- Carries a robot elbow's belt pulley at one end and turns the gear's wave generator.
- Datum: the outer face of the locating bearing; the pulley side is positive, mm.
- Locating bearing 6002 (15 × 32 × 9): −9 to 0.
- Wave generator: −30.5 to −9, bore 15, keyway for a 5 × 5 key.
- Floating bearing 608 (8 × 22 × 7): −41.5 to −34.5. Its outer ring slides in its housing.
- Pulley: 0 to 19, bore 14, the same key. The belt's middle is at 13.5.
- A set screw in the wave generator and one in the pulley bear on the keys and hold both along the shaft.
- The 6002 and the pulley go on from the pulley's end, the rest from the 608's end.
- Belt pull 150 N; torque 1.4 N m at peak; up to 5,000 rpm.
- The wave generator must run true in its gear.
- Gear grease on the inner side, dry on the outer.
- 300 a year.

The pulley overhangs, so the shaft needs a bearing on each side of the wave generator. Their middles are 33.5 mm apart, and the belt pulls 18 mm outside the larger one. That bearing carries 150 × (33.5 + 18) / 33.5 = 230 N.

The shaft is turned from C45 bar, 60.5 mm long, with the steps in order of assembly: 8 mm for the small bearing, 12, then 15 for wave generator and large bearing, and 14 for the pulley. At the bearing's edge the belt bends the 14 mm end with about 2 N m, or 8 MPa without the keyway's notch, so size isn't limited by strength.

The wave generator's seat is only 0.01 mm under 15, so it runs true yet slides on. The 6002's journal is 0.01 mm over 15, for a light press. The step up to it lies from −9 to −8.5, inside the bearing. From −10 to −9.5 it would still be under the wave generator, whose bore would bind there 0.75 mm short of the bearing.

Both keyways are 3 mm deep and in line, so one set-up mills them. The finish is blackened, which adds nothing to the fits.

CAD program (OpenSCAD, mm):

```openscad
/* J3 input shaft. Its axis is Z, with the pulley's end up; the brief's datum, the 6002's outer face, is at z = 70.5. */

$fn = 96;
eps = 0.01;

LEAD = 0.5;
SLIP = 0.03;  // comes off a spigot's diameter
REGISTER = 0.01;  // the same for the pilots that centre a gear and its input shaft
TIGHT = 0.02;

G20_LENGTH = 28.5;

M200_SHAFT = 14;
KEY = 5;
KEY_PROUD = 2;

// HTD belt drive
HTD5_WIDTH = 10;  // of the belt
HTD5_HUB = 6.5;  // length of the pulley before its first flange
HTD5_RIM = 1.5;  // thickness of a flange
HTD5_TEETH_TO = HTD5_HUB + HTD5_RIM + HTD5_WIDTH + 1;

B608_BORE = 8;
B608_WIDTH = 7;
B6002_BORE = 15;
B6002_WIDTH = 9;
J3_FACE = 56;

J3_INNER = J3_FACE - G20_LENGTH + 1.5;
J3_PULLEY_Y = 70.5;
J3_BEARING = J3_PULLEY_Y - B6002_WIDTH;
J3_CAM_FROM = 40;
J3_SHAFT_TO = J3_PULLEY_Y + HTD5_TEETH_TO;
J3_KEYS = [[41.5, 53.5], [J3_PULLEY_Y + 1.5, J3_PULLEY_Y + 13.5]];

// The diameter of the shaft that the inner ring is pressed on.
function journal(bore) = bore + (bore > 10 ? TIGHT / 2 : TIGHT / 4);

// The radius of what slides into a bore of d.
function spigot(d) = (d - SLIP) / 2;

// The same for a pilot that centres a gear or its input shaft.
function register(d) = (d - REGISTER) / 2;

// A keyway on the +x side of a shaft.
module keyway(d, span, depth) {
    hull()
        for (z = [span[0] + KEY / 2, span[1] - KEY / 2])
            translate([d / 2 - depth, 0, z])
                rotate([0, 90, 0])
                    cylinder(d = KEY, h = depth + 1);
}

module turned() {
    inner = journal(B608_BORE) / 2;
    cam = register(B6002_BORE);
    seat = journal(B6002_BORE) / 2;
    pulley = spigot(M200_SHAFT);

    rotate_extrude()
        polygon([
            [0, J3_INNER],
            [inner - LEAD, J3_INNER],
            [inner, J3_INNER + LEAD],
            [inner, J3_INNER + B608_WIDTH],
            [6, J3_INNER + B608_WIDTH],
            [6, J3_CAM_FROM],
            [cam - LEAD, J3_CAM_FROM],
            [cam, J3_CAM_FROM + LEAD],
            [cam, J3_BEARING],
            [seat, J3_BEARING + 0.5],  // the journal rises inside the 6002, clear of the wave generator
            [seat, J3_PULLEY_Y - 0.3],
            [pulley, J3_PULLEY_Y - 0.3],
            [pulley, J3_SHAFT_TO - LEAD],
            [pulley - LEAD, J3_SHAFT_TO],
            [0, J3_SHAFT_TO]
        ]);
}

difference() {
    turned();
    keyway(B6002_BORE, J3_KEYS[0], KEY - KEY_PROUD);
    keyway(M200_SHAFT, J3_KEYS[1], KEY - KEY_PROUD);
}
```
